The foot of a packing robot stands on its column through this part. Measured from the column's axis, the foot has four M8 screws at x ±75, y ±75 mm, which reach 10 mm below its face, and two 6 mm dowels at x 0, y ±75 mm; its outline is 184 × 170 mm. Underneath is a stainless steel box, 200 mm long in x, with a flat top 180 mm wide in y between its rounded edges. The swinging arm tips the joint with up to 200 N m and twists it with 127 N m, and the hall is wiped down damp every day; 60 are needed a year.

The screws need thread and the dowels need a firm grip, which the thin wall of a box can't give. So this is a 12 mm plate of 304, welded to the box and as easy to wipe.

Tipping pulls each of two screws with 200 / 0.15 / 2 = 670 N, which 10 mm of M8 thread holds easily. The plate is tapped right through, so no chips stay in blind holes.

It measures 196 × 180 mm. That carries the whole foot, covers just the flat of the box between its rounded edges, and leaves a 2 mm step at each end.

The outline is laser-cut. The four threads and both dowel holes are then machined, the latter to 5.97 mm, so that the dowels press in and stay when the arm is lifted off. The corners have a 5 mm radius.

CAD program (build123d, mm):

```python
"""Top plate."""

from build123d import *

def both_sides(*points):
    return [(x, side * y) for x, y in points for side in (-1, 1)]


FOOT_MIDDLE, FOOT_SQUARE = -30, 150
FOOT_BOLTS = both_sides((FOOT_MIDDLE - FOOT_SQUARE / 2, FOOT_SQUARE / 2), (FOOT_MIDDLE + FOOT_SQUARE / 2, FOOT_SQUARE / 2))
FOOT_DOWELS = both_sides((FOOT_MIDDLE, FOOT_SQUARE / 2))
DOWEL_D = 6
DOWEL_GRIP = 0.03
TOP_PLATE = (196, 180, 12)
UPRIGHT = (Align.CENTER, Align.CENTER, Align.MIN)


def post(d, z0, z1, at=((0, 0),), mode=Mode.ADD):
    with Locations(*[(x, y, min(z0, z1)) for x, y in at]):
        Cylinder(d / 2, abs(z1 - z0), align=UPRIGHT, mode=mode)


def drill(d, z0, z1, at=((0, 0),)):
    post(d, z0, z1, at, Mode.SUBTRACT)


def moved(points, by):
    return [(x + by[0], y + by[1]) for x, y in points]


TOP_PLATE_BOLTS, TOP_PLATE_DOWELS = moved(FOOT_BOLTS, (-FOOT_MIDDLE, 0)), moved(FOOT_DOWELS, (-FOOT_MIDDLE, 0))
size = TOP_PLATE
radius = 5
holes = [(8, TOP_PLATE_BOLTS), (DOWEL_D - DOWEL_GRIP, TOP_PLATE_DOWELS)]

with BuildPart() as plate:
    with BuildSketch():
        RectangleRounded(*size[:2], radius) if radius else Rectangle(*size[:2])
    extrude(amount=size[2])
    for d, places in holes:
        drill(d, 0, size[2], places)

result = plate.part
```
